Two parallel rails on the floor of a plastic basket stretcher carry the casualty between the stretcher's supports. Measure from the rail's middle.

1. Supports: one under the basket at each end, 888 mm from the middle. Each takes an M8 screw from above, and has a 4 mm locating pin 14 mm further out.
2. Load: 735 N at rest, spread along the rail. A hard landing raises it briefly to about 5.5 kN.
3. Three belts anchor to each rail at -462, -57 and +386 mm, with M6 screws from the side, 15 mm above the floor. The two rails should be interchangeable.
4. Room: the flat floor ends 925 mm from the middle. A 50 mm mattress lies over the rail and must still cushion it.
5. It gets wet and is washed down.
6. Yearly need: 300.

The span is 1,776 mm and the height is limited by the mattress, so the section must be wide and low. A 70 × 30 × 3 mm box tube leaves 20 mm of foam above it.

Its section modulus is about 5.4 cm³. At rest the moment is 735 × 1,776 / 8 = 163 N m, or 30 MPa. The landing load gives 1,221 N m and about 225 MPa. 6061-T6 yields at about 240 MPa, so this is close, and a landing test has to confirm it.

The tube is sawn to 1,840 mm and drilled in a jig. At each support the top wall has a 16 mm hole and the bottom wall a 9 mm one: the screw's head drops through and clamps the lower wall alone, without crushing the box. Beside it is the hole for the locating pin.

The belt holes go through both side walls at mid-height, where bending stress is lowest. Rivet nuts fit either side, so one rail serves left and right.

The part in FreeCAD (millimetres):

```python
"""Floor rail."""

import math

import FreeCAD as App
import Part
from FreeCAD import Vector

BODY_Z = 905
RIVET_NUT_D = {5: 7, 6: 9}
LEG_TOP_R = 850
LEG_SPLAY = 23.5
LEG_RAKE = 10.5
SKID_D = 50
LEG_TOP = (LEG_TOP_R * math.cos(math.radians(30)), LEG_TOP_R / 2)
LEG_DROP = (BODY_Z - SKID_D / 2) / math.cos(math.radians(LEG_SPLAY))
LEG_LEAN = math.tan(math.radians(LEG_RAKE))
FOOT_X = LEG_TOP[0] + LEG_DROP * LEG_LEAN
FOOT_NECK_U = 24
BEAM_X = FOOT_X - FOOT_NECK_U
PAD_IN, PAD_PIN, PAD_PIN_R = 2, (4, 18), 14  # how far a support's screw stands in from the middle of the beam below; its locating pin's diameter and length; the pin's distance out from the screw
BELT_X = (-462, -57, 386)
RAIL_W, RAIL_H, RAIL_WALL, RAIL_L = 70, 30, 3, 1840
CLEAR = {3: 3.4, 4: 4.5, 5: 5.5, 6: 6.6, 8: 9, 10: 11}
UP = Vector(0, 0, 1)


def drilled(holes):
    """The room that drills leave."""
    rooms = []
    for at, along, d, depth in holes:
        rooms.append(Part.makeCylinder(d / 2, depth + 1, at - along, along))
    return rooms


def rounded_bar(width, height, length, radius):
    """A bar along x, centred on the origin, with its long edges rounded."""
    bar = Part.makeBox(length, width, height, Vector(-length / 2, -width / 2, -height / 2))
    return bar.makeFillet(radius, [e for e in bar.Edges if e.BoundBox.XLength > length / 2])


PAD_X = BEAM_X - PAD_IN
RAIL_PINS = [end * (PAD_X + PAD_PIN_R) for end in (-1, 1)]
RAIL_HOLES = [*[(Vector(x, 0, side * RAIL_H / 2), Vector(0, 0, -side), d, RAIL_WALL + 1) for x in (-PAD_X, PAD_X) for side, d in ((1, 16), (-1, CLEAR[8]))],
              *[(Vector(x, 0, -RAIL_H / 2), UP, PAD_PIN[0] + 0.2, RAIL_WALL + 1) for x in RAIL_PINS],
              *[(Vector(x, RAIL_W / 2, 0), Vector(0, -1, 0), RIVET_NUT_D[6], RAIL_W + 1) for x in BELT_X]]
width = RAIL_W
height = RAIL_H
wall = RAIL_WALL
length = RAIL_L
holes = RAIL_HOLES

box = rounded_bar(width, height, length, wall + 0.5)
box = box.cut(rounded_bar(width - 2 * wall, height - 2 * wall, length, 0.5))
box = box.cut(drilled(holes))

result = box
Part.show(result)
```
